Centre plate of a prosthetic palm, with its middle finger. Datum: wrist centre; x forward, z up, y from the plate's middle plane.

- Side plates bear at y = ±5, each with 4 mm pegs, 3 mm long, at (33.2, −21.3) and (21, 16.8).
- It hinges 8° on a 3 mm pin at (8.5, 13.5), in a 10.4 mm notch with its floor at x 4.1. Its round 40 mm rear face rests at x 12.5.
- A 5 mm axle crosses at (18, 1.5).
- A spring cup and link need free passage to x 29, z −17 to −5.5.
- At y −6.9 and −10.2, 2.5 mm springs push forward at x 31.3, z −16.3. A wire leg pushes up with 15 N at (13.8, 8.5), y −6.
- A keyed rubber pad lies on an arc, radius 75 about (58, 55), to x 86, and takes 44 N.
- Moving digits pass beyond y ±5 ahead of x 35.
- Fingertip within x 105.
- Wet use; 5,000 yearly.

The plate is flat, and its holes and pockets all run across it. I mould it in glass-filled nylon, parted on the middle plane, with one slide for the pad's groove.

It is 10 mm wide. Pockets cored from one side leave a 4 mm web in the body, while the finger stays solid ahead of x = 46. At x = 50 the finger is 7.7 mm deep. Leaving out the 1.5 mm groove altogether, 44 N at the pad's end gives 44 × 36 × 6 / (10 × 6.2²) = 25 MPa, which suits this nylon.

The tongue is rounded to 3.3 mm below the pin, and its back leans by 9 degrees to allow for the tilt. The notch's floor lies 8.5 − 4.1 = 4.4 mm behind the pin's centre, and stands only in the collar's outer wall, above z = 17. A back set at 4.4 mm too would reach 4.34 mm there at full tilt, 0.06 mm short of the floor, and the 3.2 mm hole would let it shift back by 0.1 mm and rub. I therefore set the back at 4.1 mm. It then reaches 4.04 mm, which leaves 0.26 mm free with that play taken up. A window lets the spring cup and link through.

A post and a small ledge stand out on the near face and seat the springs there. They can then be fitted in the open, before the side plate goes on. The ledge has a ramp that leads the wire leg onto it.

The part in CadQuery (millimetres):

```python
"""Middle plate."""

import math
import cadquery as cq

DRAFT = 1
WALL = 3
RIB, WEB = 2, 4
WRIST_R = 20
SEAM_X = 12.5
SKIN = [(SEAM_X, WRIST_R, WRIST_R, WRIST_R, 2, 0), (20, 21.6, 21.2, 21.5, 2.7, 0.03), (27.5, 23.4, 22.7, 23.7, 4.2, 0.05),
        (35, 24.9, 23.6, 25.5, 6.5, 0.06), (42.5, 25.6, 24, 26.8, 9, 0.06), (50, 26, 23.9, 27.3, 11, 0.06),
        (57.5, 26, 23.2, 27.4, 12, 0.06), (65, 26, 23, 27, 12, 0.06), (72.5, 26, 23, 25.9, 12, 0.06),
        (80, 26, 23, 23.7, 12, 0.06), (87.5, 26, 23, 20.4, 12, 0.06), (95, 26, 23, 16, 12, 0.06)]
FINGER_W = 10
SLOT_IN = FINGER_W / 2
MIDDLE_TIP = 92
PRONG_TIP = 58.5
GRIP_CENTRE, GRIP_R = (58, 55), 75  # the arc of the fingers' gripping face
UPPER_SCALLOP, UPPER_SCALLOP_R = (53, 5), 9
LOWER_SCALLOP = (47, -8.6)
TIP_R = 2.2
EDGE_R = 1.5
SLOT_END = 28.4
WEB_X = 35.5  # where the slots end on the back of the hand
ROOT_WALL = [(43, -21.6, 1), (37.2, -17.6, 4), (34.4, -11, 5), (34.4, -4, 5)]
THROAT_WALL = [(41.6, 3, 3), (41.6, 9.5, 6), (48, 16.2, 6), (PRONG_TIP - WALL, 16.2, 1.5)]
PAD_FROM = -8
PAD_TO = 22
GROOVE_W, GROOVE_DEPTH, GROOVE_DRAFT = 3, 1.5, 5
FINGER_GROOVE = (GRIP_CENTRE, GRIP_R, (PAD_FROM + 0.6, PAD_TO - 2), 45)  # arc, ends and the way in
WRIST_AXIS, DIGIT_AXIS, PAWL_AXIS = (8.5, 13.5), (18, 1.5), (24.5, -11.5)
WRIST_TILT = 8
AXLE_D = 5
AXLE_BOSS_D = 9
SLIP = 0.1
PLAY = 0.2
SIDE_PLAY = 0.2
PEG = (33.2, -21.3)
PEG_D = 4
STOP_PEG = (21, 16.8)
PAWL_W = 3.2
PAWL_GAP = 0.1
PAWL_IN = SLOT_IN + SIDE_PLAY + PAWL_GAP  # so that the whole width of each tooth bears
PAWL_YS = [PAWL_IN + PAWL_W / 2 + k * (PAWL_W + PAWL_GAP) for k in range(2)]  # long, short
PAWL_OUT = PAWL_YS[1] + PAWL_W / 2
PAWL_SPRING_Z = -16.3
SPRING_SEAT_X = 31.3
SPRING_SEAT_H = 4.8
COIL_WIRE = 1
COIL_R = 5.1
FIXED_LEG = 72
FIXED_LEG_L = 7.3
LEG_OUT = COIL_R + COIL_WIRE / 2
LEDGE_FROM, LEDGE_T, LEDGE_RAMP = 5.2, 3, (1, 1.6)  # the ledge takes the leg over, by a ramp so deep and high
TONGUE_R = 3.3
TONGUE_BACK = 4.1  # behind the pin; the floor of the collar's notch lies at 4.4
WRIST_PIN_D = 3
TONGUE_RELIEF = WRIST_TILT + 1
WINDOW_TOP = -5.2
WINDOW_BOTTOM = -17.4
LINK_EYE_L = (3.4, 4.1)


def polar(radius, angle, about=(0, 0)):
    return about[0] + radius * math.cos(math.radians(angle)), about[1] + radius * math.sin(math.radians(angle))


def along(offset, slope, run, about=(0, 0)):
    """A point on the line of that slope which passes "about" at that offset."""
    return polar(run, slope, polar(offset, slope + 90, about))


def rounded(wire, corners):
    """The outline with a fillet at each of the corners (u, v, radius)."""
    face = cq.Face.makeFromWires(wire)
    for u, v, radius in corners:
        point = cq.Vector(u, v, 0)
        corner = min(face.Vertices(), key=lambda vertex: (vertex.Center() - point).Length)
        face = face.fillet2D(radius, [corner])
    return face.outerWire()


def outline(*corners):
    """A polygon through corners (u, v) or (u, v, radius)."""
    polygon = cq.Workplane().polyline([c[:2] for c in corners]).close().val()
    return rounded(polygon, [c for c in corners if len(c) > 2])


def inset(wire, by):
    """An outline of lines and arcs, moved inward."""
    edges = list(wire)
    runs = []  # start, middle and end of each edge, in order
    for edge, after in zip(edges, edges[1:] + edges[:1]):
        a, middle, b = edge.positions([0, 0.5, 1])
        if min((b - end).Length for end in after.positions([0, 1])) > 1e-4:
            a, b = b, a
        runs.append((a, middle, b))
    turn = sum(a.cross(m).z + m.cross(b).z for a, m, b in runs)
    inward = cq.Vector(0, 0, math.copysign(1, turn))
    normals = []
    for a, m, b in runs:
        chord, p, q = (b - a).normalized(), (m - a).normalized(), (b - m).normalized()
        tangents = p * (2 * p.dot(chord)) - chord, chord, q * (2 * q.dot(chord)) - chord
        normals.append([inward.cross(t) for t in tangents])
    corners = []
    for run, before, here in zip(runs, normals[-1:] + normals[:-1], normals):
        m, n = before[2], here[0]
        corners.append(run[0] + (m + n) * (by / (1 + m.dot(n))))
    moved = []
    for edge, run, normal, a, b in zip(edges, runs, normals, corners, corners[1:] + corners[:1]):
        if edge.geomType() == "LINE":
            moved.append(cq.Edge.makeLine(a, b))
        else:
            moved.append(cq.Edge.makeThreePointArc(a, run[1] + normal[1] * by, b))
    return cq.Wire.assembleEdges(moved)


def at_y(wire, y):
    """The outline (x, z) stood up at that y."""
    return wire.moved(cq.Location(cq.Plane((0, y, 0), (1, 0, 0), (0, -1, 0))))


def prism(wire, start, end, draft=DRAFT):
    """The outline drawn along y from start to end, narrowing by the draft."""
    narrower = abs(end - start) * math.tan(math.radians(draft))
    return cq.Solid.makeLoft([at_y(inset(wire, 0), start), at_y(inset(wire, narrower), end)], True)


def section(x, half, top, back, full, crown):
    """Half of the palm's outline across x."""
    points = []
    for k in range(-16, 17):
        c, s = polar(1, k * 180 / 32)
        r = (abs(c) ** full + abs(s) ** full) ** (-1 / full)
        points.append(cq.Vector(x, half * r * c, (top if k > 0 else back) * r * s * (1 - crown * (r * c) ** 2)))
    skin = cq.Edge.makeSpline(points, tangents=[cq.Vector(0, 1, 0), cq.Vector(0, -1, 0)], parameters=list(range(33)))
    return cq.Wire.assembleEdges([skin, cq.Edge.makeLine(points[-1], points[0])])


def skin():
    """The +y half of the hand's outer form."""
    return cq.Solid.makeLoft([section(*row) for row in SKIN])


def grip_profile():
    """Seen along y: prong, scalloped throat and finger."""
    reach = math.dist(GRIP_CENTRE, LOWER_SCALLOP)
    lower_r = GRIP_R - reach
    root = polar(GRIP_R, math.degrees(math.atan2(LOWER_SCALLOP[1] - GRIP_CENTRE[1], LOWER_SCALLOP[0] - GRIP_CENTRE[0])), GRIP_CENTRE)
    lip = polar(UPPER_SCALLOP_R, 90, UPPER_SCALLOP)
    tip = (MIDDLE_TIP, GRIP_CENTRE[1] - math.sqrt(GRIP_R ** 2 - (MIDDLE_TIP - GRIP_CENTRE[0]) ** 2))
    # where the two scallops meet
    apart = math.dist(UPPER_SCALLOP, LOWER_SCALLOP)
    toward = math.atan2(LOWER_SCALLOP[1] - UPPER_SCALLOP[1], LOWER_SCALLOP[0] - UPPER_SCALLOP[0])
    spread = math.acos((UPPER_SCALLOP_R ** 2 + apart ** 2 - lower_r ** 2) / (2 * UPPER_SCALLOP_R * apart))
    cusp = polar(UPPER_SCALLOP_R, math.degrees(toward - spread), UPPER_SCALLOP)
    profile = (
        cq.Workplane()
        .moveTo(0, -35)
        .lineTo(MIDDLE_TIP, -35)
        .lineTo(*tip)
        .threePointArc(polar(GRIP_R, -80, GRIP_CENTRE), root)
        .threePointArc(polar(lower_r, 180, LOWER_SCALLOP), cusp)
        .threePointArc(polar(UPPER_SCALLOP_R, 150, UPPER_SCALLOP), lip)
        .lineTo(PRONG_TIP, lip[1])
        .lineTo(PRONG_TIP, 35)
        .lineTo(0, 35)
        .close()
        .val()
    )
    return rounded(profile, [(*corner, TIP_R) for corner in (cusp, (PRONG_TIP, lip[1]), tip)])


def groove_ends(centre, radius, angles, pull, reach):
    """Seen along y: both ends of a pad's groove lean along the mould's slide, with draft."""
    first, last = (polar(radius, angle - 90, centre) for angle in angles)
    return [polar(-12, pull + 2, first), polar(-12, pull - 2, last), polar(reach, pull - 2, last), polar(reach, pull + 2, first)]


def pad_groove(centre, radius, angles, pull):
    """The groove in a gripping face."""
    lean = math.tan(math.radians(GROOVE_DRAFT))
    rows = [(GROOVE_W / 2 - depth * lean, radius + depth) for depth in (-0.5, GROOVE_DEPTH)]
    ring = (
        cq.Workplane("YZ", origin=(centre[0], 0, centre[1]))
        .polyline([*rows, *[(-y, r) for y, r in rows[::-1]]])
        .close()
        .revolve(360, (0, 0, 0), (1, 0, 0))
    )
    ends = cq.Workplane("XZ").polyline(groove_ends(centre, radius, angles, pull, 20)).close().extrude(5, both=True)
    return ring.intersect(ends)


def behind_seam():
    """Cuts the palm's rear face, with its draft."""
    lean = 30 * math.tan(math.radians(DRAFT))
    return (
        cq.Workplane("XY")
        .polyline([(-5, 0), (SEAM_X, 0), (SEAM_X + lean, 30), (-5, 30)])
        .close()
        .extrude(40, both=True)
    )


def spring_ledge(root, top):
    """Seats a digit spring's fixed leg. It stands from y = root to y = top, where a ramp leads the parked leg onto it."""
    def face(back):
        ends = [along(LEG_OUT + back, FIXED_LEG - 90, -run, DIGIT_AXIS) for run in (LEDGE_FROM, FIXED_LEG_L)]
        return outline(*ends, *[polar(LEDGE_T - back, FIXED_LEG, end) for end in ends[::-1]])
    deep, high = LEDGE_RAMP
    return cq.Solid.makeLoft([at_y(face(back), y) for y, back in ((root, 0), (top + high, 0), (top, deep))], True)


def spring_window():
    """The way through the middle plate for the wrist spring's cup and link."""
    end = PAWL_AXIS[0] + LINK_EYE_L[1] + 1
    return outline((SEAM_X - 5, WINDOW_BOTTOM), (16, WINDOW_BOTTOM, 6), (end, WINDOW_BOTTOM - 3, 1.5), (end, WINDOW_TOP, 1.5), (SEAM_X - 5, WINDOW_TOP))


def near_spring_seats():
    """The near digit's springs seat on the middle plate, so that they are fitted in the open."""
    low, high, back = PAWL_SPRING_Z - SPRING_SEAT_H / 2, PAWL_SPRING_Z + SPRING_SEAT_H / 2, WEB_X - RIB - SIDE_PLAY
    post = outline((SPRING_SEAT_X, low), (back, low), (back, high), (SPRING_SEAT_X, high))
    return [prism(post, -SLOT_IN, -PAWL_OUT, DRAFT / 2), spring_ledge(-SLOT_IN, -SLOT_IN - 3.6)]


def middle_pockets():
    """Cored from the far side, down to the web that carries the tongue."""
    roof = [(x, top - WALL - 0.3) for x, _, top, *_ in SKIN if x < PRONG_TIP - WALL]
    upper = outline((SEAM_X + 2.5, WINDOW_TOP + WALL, 0.5), (30.5, WINDOW_TOP + WALL), (33.5, -5, 1), *THROAT_WALL, (PRONG_TIP - WALL, 20, 1.5), *roof[::-1], (SEAM_X, 12), (SEAM_X + 2.5, 9.5))
    root = outline((37, -22.5), (36.8, -19.3), (35, -17.3), (31.8, -16.9), (31.8, -7), (34.4, -7), (34.4, -12), ROOT_WALL[1], (42.5, -21.4), (46, -22.5), (46, -24))
    upper, root = (prism(pocket, SLOT_IN + 1, WEB - SLOT_IN, 0.6 * DRAFT) for pocket in (upper, root))
    pockets = cq.Workplane(obj=upper).union(root)
    length = 2 * SLOT_IN + 1
    for (x, z), d in ((DIGIT_AXIS, AXLE_BOSS_D + 1), (STOP_PEG, PEG_D + 2 * RIB)):
        wider = length * math.tan(math.radians(DRAFT))
        boss = cq.Solid.makeCone(d / 2, d / 2 + wider, length, cq.Vector(x, SLOT_IN + 1, z), cq.Vector(0, -1, 0))
        pockets = pockets.cut(boss)
    return pockets


def finger_rim(edge):
    """Whether an edge of the finger lies on its side face, ahead of the web."""
    points = edge.positions([0, 0.5, 1])
    return all(abs(p.y - SLOT_IN) < 0.01 for p in points) and max(points[0].x, points[2].x) > WEB_X + 1


def middle_half():
    """The +y half of the middle plate. Its tongue's back leans, to clear the floor of the collar's notch when the wrist is bent."""
    low, high = (along(TONGUE_BACK, 90 - TONGUE_RELIEF, run, WRIST_AXIS) for run in (-TONGUE_R - 0.6, 16))
    tongue = outline((*low, TONGUE_R), (SEAM_X + 1, low[1]), (SEAM_X + 1, high[1]), high)
    side = cq.Workplane("XZ", origin=(0, SLOT_IN + 1, 0))
    ahead = (
        side.polyline([(WEB_X, -40), (100, -40), (100, 40), (SLOT_END, 40), (SLOT_END, 12), (WEB_X, 12)])
        .close()
        .extrude(SLOT_IN + 2)
    )
    palm = skin()
    nearest = cq.selectors.NearestToPointSelector
    finger = (
        cq.Workplane(obj=palm)
        .intersect(prism(grip_profile(), 0, SLOT_IN))
        .intersect(ahead)
        .edges(nearest((PRONG_TIP, SLOT_IN / 2, 24)) + nearest((MIDDLE_TIP, SLOT_IN / 2, -18)))
        .fillet(TIP_R)
        .edges()
        .filter(finger_rim)
        .fillet(EDGE_R)
    )
    half = (
        cq.Workplane(obj=palm)
        .union(cq.Solid.extrudeLinear(section(*SKIN[0]), [], cq.Vector(-SEAM_X, 0, 0)))
        .intersect(cq.Workplane().box(100, SLOT_IN, 80, centered=(False, False, True)))
        .cut(ahead)
        .cut(behind_seam().cut(prism(tongue, 0, SLOT_IN + 1)))
        .union(finger)
        .cut(prism(spring_window(), SLOT_IN + 1, 0))
    )
    holes = (DIGIT_AXIS, AXLE_D + SLIP), (PEG, PEG_D + SLIP), (STOP_PEG, PEG_D + PLAY), (WRIST_AXIS, WRIST_PIN_D + PLAY)
    for (x, z), d in holes:
        half = half.cut(cq.Workplane("XZ", origin=(x, SLOT_IN + 1, z)).circle(d / 2).extrude(SLOT_IN + 2))
    return half


def make_middle_plate():
    plate = middle_half().mirror("XZ", union=True).cut(middle_pockets()).cut(pad_groove(*FINGER_GROOVE))
    for seat in near_spring_seats():
        plate = plate.union(seat)
    return plate


result = make_middle_plate()
```
